A curved circuit board lies over the end turns of a motor winding, and this piece keeps its underside off the copper, at up to about 130 °C; 10,000 a year. With angles taken from the middle of the board and radii from the motor's axis, the board spans ±72° between radii 22.4 and 34 mm; three tongues, 2.4 mm wide with outer faces at 23.55 mm, rise through at -60, 0 and 60°, and at the same angles three sensor legs, 1.27 mm apart and 0.5 mm thick, come up at 32.5 mm. Wires of 0.7 mm come up at 26.5 mm, spaced 4.6° apart, in groups of two, three and two centred on 30, 10 and -10°. The piece lies on the tops of plastic fences, 4.7 mm wide and 1 mm thick, which stand every 20° at a radius of 23 mm; the tongues rise from three of them. The highest turns are 0.9 mm below the fence tops.

Polyester film is tough, insulates well and can be cut on a steel-rule die with all its openings in one stroke. It is 0.5 mm thick, stiff enough to lie flat across the gaps between the fences and to reach out over the coils without sagging onto them.

The strip follows the board's two arcs but runs 3° further at each end, about 1.8 mm at the outer edge, so that a board glued slightly askew still has film under it.

Three notches in the inner edge, 3.2 mm wide, fit over the tongues and locate it. Three in the outer edge, 4.6 mm wide and open outward from 31.7 mm, let the sensor legs through with over 0.5 mm all round. For the wires there are three straight windows, one to a group, 1.6 mm wide: one slot is easier to thread than separate holes. The strip's corners are rounded by 1 mm.

The model, in CadQuery:

```python
"""Hall insulator."""

from math import cos, radians, sin
import cadquery as cq

HALL_STEP = 60
FENCE_T = 1.1
INNER_FENCE = 23.05
TONGUE_W = 2.4
HALL_ID = 44.8
HALL_OD = 68
HALL_ARC = 144
INSULATOR_T, INSULATOR_OVER, LEG_NOTCH_W = 0.5, 3, 4.6
LEG_R = 32.5
PAD_R = 26.5
PAD_STEP = 4.6
PAD_WINDOW_W = 1.6
HALL_PADS = {30: ("GND", "+5V"), 10: ("HU", "HV", "HW"), -10: ("+5V", "GND")}


def polar(r, degrees):
    return r * cos(radians(degrees)), r * sin(radians(degrees))


def notch(x, width):
    """A rounded cutter on the x axis, running 4 mm outwards from x."""
    return (
        cq.Workplane("XY")
        .box(4, width, INSULATOR_T, centered=(False, True, False))
        .edges("|Z")
        .fillet(0.5)
        .translate((x, 0, 0))
    )


def hall_strip(over, leg_notches):
    """The curved strip, longer than the board by so many degrees at each end, with notches for the tongues and, if asked, for the sensor legs."""
    half, inner, outer = HALL_ARC / 2 + over, HALL_ID / 2, HALL_OD / 2
    strip = (
        cq.Workplane("XY")
        .moveTo(*polar(inner, -half))
        .threePointArc((inner, 0), polar(inner, half))
        .lineTo(*polar(outer, half))
        .threePointArc((outer, 0), polar(outer, -half))
        .close()
        .extrude(INSULATOR_T)
        .edges("|Z")
        .fillet(1)
    )
    notches = [notch(INNER_FENCE + FENCE_T / 2 + 0.1 - 4, TONGUE_W + 0.8)]
    if leg_notches:
        notches.append(notch(LEG_R - 0.8, LEG_NOTCH_W))
    for a in (-HALL_STEP, 0, HALL_STEP):
        for cutter in notches:
            strip = strip.cut(cutter.rotate((0, 0, 0), (0, 0, 1), a))
    return strip


insulator = hall_strip(INSULATOR_OVER, leg_notches=True)
# the wires come up to the board through these windows
for slot, nets in HALL_PADS.items():
    length = PAD_R * radians(PAD_STEP) * (len(nets) - 1) + PAD_WINDOW_W
    window = (
        cq.Workplane("XY")
        .center(*polar(PAD_R, slot))
        .slot2D(length, PAD_WINDOW_W, slot + 90)
        .extrude(INSULATOR_T)
    )
    insulator = insulator.cut(window)

result = insulator
```
